We need the left half of a lift-out splash guard for a wire-cutting table, 200 a year. It screens the front and the left side to about 400 above the table top against emulsion and grit. All positions are from the table's middle. It stands in a steel gutter 10 below the table top, with walls 328 in front and 443 to the left; the top ends 280 to the rear and 405 to the left. Two clips hold the panel's foot from inside, 437.7 to the left. The right half's front has its inner face at 323 and reaches 45 past the middle. A drain strainer, 22 in diameter and 22 high, stands 315 in front and 405 to the left. The work's supports, live at about 90 V, end 268 to the rear and 395 to the left. A curtain slides behind 296. The panel is lifted out daily.

The live supports decide the material. The panel's rear edge passes about 1 mm from them and its foot stands in the steel gutter, so a metal panel could short the work to the machine. Polycarbonate insulates, and survives knocks from clamps and workpieces.

One sheet, 3 thick, is cut by router, since a laser chars polycarbonate of this thickness, and bent hot over a form, so the front corner has no joint to leak and no mould is needed. The front is 486 long, the side 595 and the height 418. With a 48 return at the rear, which stiffens that free edge, it weighs about 1130 x 418 x 3 mm³ x 1.2 g/cm³ = 1.7 kg, an easy lift.

The front runs 45 past the middle, so the two halves lap by 90, with 0.3 between them. A notch 30 wide and 26 high arches over the strainer with 4 to spare. Another in the return clears the table top's edge, so the panel can reach the gutter's floor. Polycarbonate would crack from a sharp inner corner there, so it has a radius of 3, which a 6 cutter leaves and which still clears the top by 2.

The model, in FreeCAD:

```python
"""Left splash panel.

It is worked out in the machine's frame, x to the rear and y to the left, where the table's middle lies at TABLE_X.
The result's origin is the table's middle, 12 below the table top.
"""

import math
import FreeCAD as App
import Part
from FreeCAD import Vector

TABLE_X = -380
TABLE_L = 600
LEDGE_Z = 760
TOP_W = 810
TOP_Z = 772
TRAY_OVERHANG = (30, 20)
TRAY_W = 890
TRAY_T = 2
SPOUT_Y = 405
STRAINER_D = 22
STRAINER_H = 22
STRAINER_ROOM = 4
GUARD_T, GUARD_Z, GUARD_RETURN, GUARD_LAP = 3, 1180, 48, 45
BEAM_X = 248
BEAM_W = 40
NOTCH_R = 3  # left by a 6 cutter; polycarbonate cracks from a sharp corner


def span(size, middle=0):
    return middle - size / 2, middle + size / 2


def block(x, y, z):
    """A box between the given limits."""
    return Part.makeBox(x[1] - x[0], y[1] - y[0], z[1] - z[0], Vector(x[0], y[0], z[0]))


TRAY_AT = Vector(TABLE_X, 0, LEDGE_Z)
TRAY_X, TRAY_FLOOR = (TABLE_X - TABLE_L / 2 - TRAY_OVERHANG[0], TABLE_X + TABLE_L / 2 + TRAY_OVERHANG[1]), LEDGE_Z + TRAY_T
GUARD_X, GUARD_Y = (TRAY_X[0] + 4, TABLE_X + BEAM_X + BEAM_W / 2 + 4), TRAY_W / 2 - 4
side = 1
front = GUARD_X[0] + GUARD_T + 0.3

y, back = side * GUARD_Y, GUARD_X[1]


def skin(inset, r):
    """One skin of the bent sheet, seen from above: its two ends and its edges, with bends of radius r."""
    x0, x1, y1 = front + inset, back - inset, y - side * inset
    k = r * (1 - math.sqrt(0.5))
    p = [Vector(*c, TRAY_FLOOR) for c in (
        (x0, -side * GUARD_LAP),
        (x0, y1 - side * r), (x0 + k, y1 - side * k), (x0 + r, y1),
        (x1 - r, y1), (x1 - k, y1 - side * k), (x1, y1 - side * r),
        (x1, y - side * GUARD_RETURN),
    )]
    edges = [
        Part.LineSegment(p[0], p[1]).toShape(),
        Part.Arc(p[1], p[2], p[3]).toShape(),
        Part.LineSegment(p[3], p[4]).toShape(),
        Part.Arc(p[4], p[5], p[6]).toShape(),
        Part.LineSegment(p[6], p[7]).toShape(),
    ]
    return p[0], p[-1], edges


outer_start, outer_end, outer = skin(0, 2 * GUARD_T)
inner_start, inner_end, inner = skin(GUARD_T, GUARD_T)
profile = Part.Wire([
    *outer,
    Part.LineSegment(outer_end, inner_end).toShape(),
    *reversed(inner),
    Part.LineSegment(inner_start, outer_start).toShape(),
])
panel = Part.Face(profile).extrude(Vector(0, 0, GUARD_Z - TRAY_FLOOR))

notch = block((back - GUARD_T, back), span(TOP_W + 6), span(2 * (TOP_Z + 2 - TRAY_FLOOR), TRAY_FLOOR))
notch = notch.makeFillet(NOTCH_R, [e for e in notch.Edges if e.BoundBox.XLength > GUARD_T / 2])
panel = panel.cut(notch)

opening = block((front, front + GUARD_T), span(STRAINER_D + 2 * STRAINER_ROOM, side * SPOUT_Y), span(2 * (STRAINER_H + STRAINER_ROOM), TRAY_FLOOR))
opening = opening.makeFillet(STRAINER_ROOM, [e for e in opening.Edges if e.BoundBox.XLength > GUARD_T / 2])
panel = panel.cut(opening)

result = panel.translated(-TRAY_AT)
Part.show(result)
```
